We hang a geared motor of about 95 kg under a steel bed, and its output must line up in height with a wheel shaft that is already fixed. We need packing between the gearbox and the bed.

The gearbox's mounting face is 200 mm wide across the cart and 290 mm long. Measured from its centre, four M12 screws stand at ±82.5 mm across and ±130 mm along, in 13.5 mm holes. The bed has 18 mm holes there, so that the gearbox can be shifted sideways.

- Packing height 0 to 6 mm, nominally 3 mm.
- Torque reaction up to 1,790 N m, about the axis across the cart.
- It must stay with the gearbox while that is shifted.
- Indoor, oily. Two gearboxes per cart, 40 carts a year; say how many pieces that makes.

I use two strips per gearbox, one under each row of screws, so four to a cart and 160 a year. One large plate would use far more steel and need a flatter bed, yet the load passes only near the screws.

Each strip is 200 x 30 mm, the full width of the mounting face, with two 13.5 mm holes 165 mm apart. These match the gearbox's own holes and not the bed's 18 mm ones, so the strip moves with the gearbox as it is aligned.

The torque reaction is 1,790 / 0.26 = 6.9 kN on a row. Over 57 cm² that is 1.2 MPa, small beside the clamping pressure, so S235 will do. The nominal strip is 3 mm thick; thinner sheet, laser-cut to the same outline, fills in the range. The strips are zinc plated, since paint would creep under the screws.

CAD program (build123d, mm):

```python
"""Reducer shim, one strip. The origin is the middle of its underside, which lies on the gearbox's mounting face 130 mm along from that face's centre."""

from build123d import *

REDUCER_W = 200
REDUCER_FOOT_W = 30
REDUCER_BOLTS = (165, 260)
REDUCER_SHIM = 3
CLEAR = {3: 3.4, 5: 5.5, 6: 6.6, 8: 9, 10: 11, 12: 13.5, 16: 17.5}
SIDES = (1, -1)


def pair(pitch, y=0):
    return [(side * pitch / 2, y) for side in SIDES]


width = REDUCER_W
length = REDUCER_FOOT_W
thickness = REDUCER_SHIM
holes = [(CLEAR[12], pair(REDUCER_BOLTS[0]))]

with BuildPart() as plate:
    with BuildSketch():
        Rectangle(width, length)
        for diameter, places in holes:
            with Locations(*places):
                Circle(diameter / 2, mode=Mode.SUBTRACT)
    extrude(amount=thickness)

result = plate.part
```
